The raised deck of a hard drive's cast base covers the motor that swings the heads; it hums with each seek, and two screws pass through it into the sealed chamber, so a patch is needed that damps the deck and closes both screw recesses airtight. With x from the drive's centreline and y from its plug end, the recesses are 3.8 mm wide at (-24.3, 64.2) and (-4.8, 94) mm; the flat deck has its corners at (-34, 58.5), (-23.5, 58.5), (-15.2, 65.5), (-15.2, 77), (-11.2, 81), (1.4, 81), (1.4, 99.5) and (-34, 99.5), less a 6 mm boss at (-30.9, 90.6) that runs out to the side. The drive's mounting face is only 0.3 mm above the deck, and 2,000,000 patches are needed a year.

Damping calls for a soft layer sheared between the deck and a stiffer skin, so I use polyester (PET) on a damping adhesive. At 0.2 mm in all it stays 0.1 mm below the mounting face. It is cut on a steel-rule die, which wants round corners and wide webs: the radii are 1 mm or more, mostly 2 to 3.5, and the webs about 3 mm or wider.

The outline follows the deck's angled shape from x = -31.8 to 0.9 and y = 58.8 to 98.5, and steps round the boss with about 0.5 mm to spare. An angled window leaves the middle of the deck bare.

Both recesses lie under solid patch. The tighter one, at (-24.3, 64.2), keeps a sealing band of 1.1 mm toward the window and toward the outer edge, so the patch has to be placed to a few tenths.

The model, in FreeCAD:

```python
"""Damper patch."""

import FreeCAD as App
import Part
from FreeCAD import Vector

PATCH_T = 0.2
PATCH = [(-31.8, 58.8, 3.5), (-25.8, 58.8, 3), (-17.7, 66.1, 3), (-17.7, 77.9, 3), (-9.1, 86.7, 3), (0.9, 86.7, 3.5), (0.9, 98.5, 3.5),
         (-29.1, 98.5, 2), (-29.1, 93.8, 1), (-27.4, 92, 2.5), (-27.4, 88.6, 2.5), (-31.8, 86.4, 1.5)]
PATCH_WINDOW = [(-28.4, 67.2, 2), (-21, 67.2, 2), (-21, 79.8, 5), (-10.3, 89.9, 2), (-10.3, 93.4, 1.8), (-17.4, 93.4, 2), (-28.4, 82.7, 2)]


def outline(corners, thickness):
    """A plate from its corners: (x, y, radius)."""
    points = [Vector(x, y, 0) for x, y, radius in corners]
    plate = Part.Face(Part.makePolygon(points + points[:1])).extrude(Vector(0, 0, thickness))
    for x, y, radius in corners:
        corner = Vector(x, y, thickness / 2)
        edge = min(plate.Edges, key=lambda e: e.CenterOfMass.distanceToPoint(corner))
        plate = plate.makeFillet(radius, [edge])
    return plate


result = outline(PATCH, PATCH_T).cut(outline(PATCH_WINDOW, PATCH_T))
Part.show(result)
```
